- The pivot on which a mower blade swings back when it meets a stone.
- Datum: the rotor arm's underside, z down. The bush is clamped against it and doesn't turn.
- Blade: 5 mm thick, with a 26 mm hole. It must swing freely and can't be allowed to drop off.
- Clamped by an M12 countersunk bolt to ISO 10642, head 26.9 across, from below. The head may not stand out, where stones would strike it.
- The deck's lower edge is at z 14.5; stay above it.
- Pull from the spinning blade: 4.7 kN outward.
- Sand and wet grass get in, and there is no grease.
- 600 a year, two on each rotor.

Sand and a swinging load would soon wear soft steel, yet the bush must also take blows. Case-hardening steel gives a 58 HRC skin on a tough core. I turn it from bar, then harden it. The barrel is 25.7 mm in a 26 mm hole; with that 0.3 mm of play, it needs no grinding after the furnace.

The barrel is 6 mm long for a 5 mm blade, so the bolt clamps the bush and never the blade. Pressure is 4,700 / (25.7 × 5) = 37 MPa.

A 36 mm flange, 3.5 thick, holds the blade up with 5 mm of overlap all round. The countersink starts in the flange and runs on into the barrel, so the bolt head lies flush. The thinnest wall, measured square to the countersink, is 2.3 mm. The whole bush ends at z 9.5, 5 mm above the deck's edge. A 0.5 mm radius under the flange keeps it from cracking in the quench.

The model, in build123d:

```python
"""Blade bush. z points down, as in the brief, but z = 0 is the flange's upper face, 6 mm below the rotor arm's underside."""

from build123d import *

BLADE_T = 5
BLADE_PLAY = 0.5
BLADE_BORE = 26
BLADE_FLANGE_D = 36
BLADE_FLANGE_T = 3.5
BLADE_BUSH_ROOT = 0.5
BLADE_BOLT_HOLE = 12.2
SUNK_HEAD = 26.9


def outline(points, plane=Plane.XY, corner=0):
    """A polygon, with rounded corners if asked."""
    turning = sum(a[0] * b[1] - a[1] * b[0] for a, b in zip(points, [*points[1:], points[0]]))
    with BuildSketch(plane) as sketch:
        Polygon(*(points if turning > 0 else points[::-1]), align=None)
        if corner:
            fillet(sketch.vertices(), corner)
    return sketch.sketch


def turned(profile):
    """A solid of revolution about z from its half section (r, z)."""
    with BuildPart() as piece:
        revolve(outline(profile, Plane.XZ), Axis.Z)
    return piece.part


def flanged_bush(bore, outside, length, flange_d, flange_t, sink=0.3):
    """Half section: the flange runs from z = 0 to flange_t, the barrel from z = 0 to -length; sink is the depth of the countersink from the flange's outer face."""
    return [(bore / 2 + 0.3, -length), (outside / 2 - 0.4, -length), (outside / 2, 0.4 - length), (outside / 2, 0), (flange_d / 2, 0), (flange_d / 2, flange_t),
            (bore / 2 + sink, flange_t), (bore / 2, flange_t - sink), (bore / 2, 0.3 - length)]


BLADE_BUSH = flanged_bush(BLADE_BOLT_HOLE, BLADE_BORE - 0.3, BLADE_T + 2 * BLADE_PLAY, BLADE_FLANGE_D, BLADE_FLANGE_T, (SUNK_HEAD - BLADE_BOLT_HOLE) / 2)

with BuildPart() as bush:
    add(turned(BLADE_BUSH))
    fillet(bush.edges().filter_by(GeomType.CIRCLE).filter_by_position(Axis.Z, 0, 0).sort_by(SortBy.RADIUS)[0], BLADE_BUSH_ROOT)

result = bush.part
```
